Across the front of our 45 mm wide breaker runs a bay for an auxiliary switch. Most leave the factory without one, and a strip has to cover the bay until a customer pulls it off by hand.

Measure from the middle of the width, up from the bay's lower wall, and from its floor:

- The bay is 9.8 mm high and 3 mm deep, and ends 20.3 mm either side. Beyond that, ledges 1.4 mm deep run out to the flanks.
- The floor is 1.3 mm thick. It has four holes 3.4 mm wide, centred 10 mm either side, at 1.05 to 2.6 mm and 6.2 to 7.75 mm up.
- A further opening lies 1 to 5 mm left. A moving finger of the breaker works inside it, just below the floor's surface, and nothing may touch it.

A 12 mm test finger must not get in. The strip carries no load, and the next breaker stands against the flank. Quantity: 300,000 a year, air -15 to +55 °C.

This strip must snap in firmly but come away in the hand, so its clips have to bend and let go. I injection mould it in unfilled PA6 V0, which stretches further than a glass-filled grade.

The plate is 44 x 6.6 x 1.2 mm, half a millimetre short of each flank. It leaves gaps of 1.1 and 2.1 mm along the bay, far too narrow for a 12 mm finger.

Four legs, 0.8 mm thick and 4.15 mm long, pass through the floor. Each barb stands out 0.4 mm and has to bend 0.35 mm to get through: 1.5 x 0.8 x 0.35 / 4.15² = 2.4 % strain. The barbs' holding faces slope at 45 degrees, so a pull draws the legs inward and frees the strip.

Two cross ribs near the ends stand on the floor and take up the height between plate and barbs. The legs locate the strip lengthwise: 3 mm wide in 3.4 mm holes, they leave it 0.2 mm of play either way, so the ribs, 0.3 mm short of the bay's ends, never reach them. Nothing enters the opening over the moving finger. One long edge has two notches.

The part in build123d (millimetres):

```python
"""Blanking strip, seen from the front: X from the middle of the width, Y from 4.4 mm above the bay's lower wall, Z toward the operator with the bay's floor at 57."""

from build123d import *

DRAFT = 0.55
CLIP = 0.4
SHOULDER = 60
BAY_FLOOR = 57
BLANK_HALF = 3.3
BLANK_END = 22
BLANK_CLIP = 10
CUT = Mode.SUBTRACT
BOTH_ENDS = (Rot(0, 0, 0), Rot(0, 0, 180))


def rise(sketch, z0, z1, mode=Mode.ADD, draft=None):
    """Extrudes a sketch from z0 to z1. If longer than 3 mm it narrows toward z1 by the mould's draft."""
    taper = DRAFT * (abs(z1 - z0) > 3) if draft is None else draft
    solids = extrude(sketch.sketch, abs(z1 - z0), taper=taper, mode=Mode.PRIVATE).solids()
    add([Pos(0, 0, z0) * (s if s.center().Z * (z1 - z0) > 0 else s.mirror(Plane.XY)) for s in solids], mode=mode)


def block(x0, x1, y0, y1, z0, z1, mode=Mode.ADD, draft=None, r=0, pair=False):
    """A rectangular pad or pocket; pair mirrors it to the other side."""
    with BuildSketch() as s:
        outline([(x0, y0), (x1, y0), (x1, y1), (x0, y1)], r)
        if pair:
            mirror(about=Plane.YZ)
    rise(s, z0, z1, mode, draft)


def outline(points, r=0, mode=Mode.ADD):
    """A polygon with round corners, in a sketch."""
    face = Face(Wire.make_polygon(points))
    face = face.fillet_2d(r, face.vertices()) if r else face
    add(face if face.normal_at().Z > 0 else -face, mode=mode)


def along_x(points, x0, x1, mode=Mode.ADD, r=0):
    """A profile of (y, z) points, extruded from x0 to x1."""
    with BuildSketch(Plane.YZ.offset(x0)) as s:
        outline(points, r)
    add(extrude(s.sketch, x1 - x0, dir=(1, 0, 0), mode=Mode.PRIVATE), mode=mode)


def clips(half, root, catch, slope=0):
    """Two snap legs on the long edges of a small plate; barbs with a slope let go when it is pulled."""
    with Locations(*BOTH_ENDS):
        along_x([(half - 0.8, root), (half, root), (half, catch), (half + CLIP, catch - slope), (half - 0.1, catch - slope - 1), (half - 0.7, catch - slope - 1)], -1.5, 1.5)


with BuildPart() as p:
    block(-BLANK_END, BLANK_END, -BLANK_HALF, BLANK_HALF, SHOULDER - 0.2, SHOULDER + 1, r=0.4)
    fillet(p.edges().group_by(Axis.Z)[-1], 0.3)
    block(14.5, 17.7, -BLANK_HALF, 1.3 - BLANK_HALF, SHOULDER - 0.2, SHOULDER + 1, CUT, pair=True)
    block(18.8, 20, -BLANK_HALF, BLANK_HALF, SHOULDER - 0.2, BAY_FLOOR, pair=True)
    with Locations((-BLANK_CLIP, 0), (BLANK_CLIP, 0)):
        clips(BLANK_HALF, SHOULDER - 0.2, BAY_FLOOR - 1.35, CLIP)

result = p.part
```
